- Top plate of a small robot: closes the body and carries whatever the user mounts.
- Datum: plate centre, x forward, y left.
- Rests on rail flanges from |y| = 55 outward, with M3 threads at x = 0 and ±76.5, y = ±62. Body width 140 mm; end covers begin at x = ±82.8.
- Payload 150 N, centred. Loads stand flat on the plate.
- Servo, case 40 x 20 mm, hangs through it at (52, 0), long side along x; screws on 48 x 10 mm.
- Arduino Uno holes, relative: (0, 0), (28, 0), (43.2, 50.8), (−5.1, 52.1).
- Arduino Mega corner holes, relative: (0, 0), (48.3, 6.3), (48.3, 81.3), (0, 82.6).
- A computer lead is plugged in from above, onto a socket below (−25.5, −8.5).
- Other accessories use M3 screws in places not known yet.
- Dry use, daily handling. 2,000 a year.

This is a flat plate with many openings, so I laser-cut it from aluminium 5052-H32 and anodise it. A punch die would fix a hole pattern that users may want changed.

The openings decide the strength. Along the centre line they leave 76 of the 165 mm length. With 150 N as a line load over the 110 mm span, 2 mm sheet sees about 81 MPa, well below a yield near 190. The thickness also takes the 1.4 mm deep countersinks that keep the six screw heads flush under a load.

The servo window is 42 x 20.5 mm, 0.25 mm clear on each long side of the case. A rounded triangle gives fingers access to the computer socket. Both boards share the area behind the servo, and the Uno's fourth screw falls in a 4 mm cross slot. Further slots, and an L of 3.4 mm slots at each corner, are there for accessories whose hole spacing isn't known.

The holes for both boards and for accessories are 3.4 mm too, like the corner slots. At 3 mm they wouldn't surely pass an M3 screw. It can measure 2.98 mm, and the 0.02 mm left is less than the laser's tolerance and the anodising take. At 3.4 mm, 1.8 mm of metal stays between each corner's hole and its slots.

CAD program (build123d, mm):

```python
"""Deck."""

from build123d import *

SHEET = 2
PLATE_L, PLATE_W = 165, 139  # deck and floor plate; the end covers are as wide
PLATE_CORNER_R = 1
PLATE_SCREW_X, SCREW_Y = 76.5, 62
PLATE_SCREWS = [(x, y) for x in (-PLATE_SCREW_X, 0, PLATE_SCREW_X) for y in (-SCREW_Y, SCREW_Y)]
M3_CLEAR = 3.4
M3_SINK = 6.2
SMALL_HOLE = 3.4  # for the user's fittings; passes M3
SLOT_W = 4
TRIANGLE_BACK, TRIANGLE_TIP, TRIANGLE_W, TRIANGLE_R = -31.5, -3, 45, 3
CROSS_SLOTS = [(-46.5, 54), (10.5, 70)]  # x, length
SIDE_SLOT_X, SIDE_SLOT_Y, SIDE_SLOT_L = -25, 43.5, 36
CORNER_Y, CORNER_SLOT_L, CORNER_SLOT_OFFSET = 52, 18, 12.5
REAR_HOLES = [(17.5, 8), (-17.5, 6)]  # y, diameter: ways for the buyer's leads, above the rear motors
FRONT_HOLE_Y = 20
UNO_HOLES = [(1.5, 17.5), (-13.7, -33.3), (-41.7, -33.3)]  # Arduino Uno; its fourth screw takes the rear slot
MEGA_HOLES = [(1.5, 33), (-46.8, 34.3), (1.5, -42), (-46.8, -48.3)]  # Arduino Mega; its holes are staggered at both ends
MODULE_X, MODULE_GRID = -21.5, (35.5, 55)
SERVO_X, SERVO_WINDOW, SERVO_GRID, SERVO_HOLE = 52, (42, 20.5), (48, 10), 4  # standard 40 x 20 servo, with play round its case
SERVO_SLIT = (54, 1.5)  # clears the ribs on the servo's lugs
SERVO_SLOT_Y, SERVO_SLOT_L = 21.5, 26
WINDOW_R = 0.5


def deck_blank():
    with BuildSketch() as blank:
        RectangleRounded(PLATE_L, PLATE_W, PLATE_CORNER_R)
        with BuildSketch(mode=Mode.SUBTRACT) as triangle:
            Polygon((TRIANGLE_BACK, -TRIANGLE_W / 2), (TRIANGLE_TIP, 0), (TRIANGLE_BACK, TRIANGLE_W / 2), align=None)
            fillet(triangle.vertices(), TRIANGLE_R)
        with BuildSketch(mode=Mode.SUBTRACT) as servo:
            with Locations((SERVO_X, 0)):
                RectangleRounded(*SERVO_WINDOW, WINDOW_R)
                SlotOverall(*SERVO_SLIT)
                with GridLocations(*SERVO_GRID, 2, 2):
                    Circle(SERVO_HOLE / 2)
                with GridLocations(0, 2 * SERVO_SLOT_Y, 1, 2):
                    SlotOverall(SERVO_SLOT_L, SLOT_W)
        for x, length in CROSS_SLOTS:
            with Locations((x, 0)):
                SlotOverall(length, SLOT_W, rotation=90, mode=Mode.SUBTRACT)
        with Locations((SIDE_SLOT_X, -SIDE_SLOT_Y), (SIDE_SLOT_X, SIDE_SLOT_Y)):
            SlotOverall(SIDE_SLOT_L, SLOT_W, mode=Mode.SUBTRACT)
        with GridLocations(2 * (PLATE_SCREW_X - CORNER_SLOT_OFFSET), 2 * CORNER_Y, 2, 2):
            SlotOverall(CORNER_SLOT_L, SMALL_HOLE, mode=Mode.SUBTRACT)
        with GridLocations(2 * PLATE_SCREW_X, 2 * (CORNER_Y - CORNER_SLOT_OFFSET), 2, 2):
            SlotOverall(CORNER_SLOT_L, SMALL_HOLE, rotation=90, mode=Mode.SUBTRACT)
        with GridLocations(2 * PLATE_SCREW_X, 2 * CORNER_Y, 2, 2):
            Circle(SMALL_HOLE / 2, mode=Mode.SUBTRACT)
        with Locations((MODULE_X, 0)), GridLocations(*MODULE_GRID, 2, 2):
            Circle(SMALL_HOLE / 2, mode=Mode.SUBTRACT)
        with Locations(*UNO_HOLES, *MEGA_HOLES, (PLATE_SCREW_X, -FRONT_HOLE_Y), (PLATE_SCREW_X, FRONT_HOLE_Y)):
            Circle(SMALL_HOLE / 2, mode=Mode.SUBTRACT)
        for y, d in REAR_HOLES:
            with Locations((-PLATE_SCREW_X, y)):
                Circle(d / 2, mode=Mode.SUBTRACT)
    return blank.sketch


with BuildPart() as deck:
    extrude(deck_blank(), amount=SHEET)
    with Locations(*[(x, y, SHEET) for x, y in PLATE_SCREWS]):
        CounterSinkHole(M3_CLEAR / 2, M3_SINK / 2, counter_sink_angle=90)

result = deck.part
```
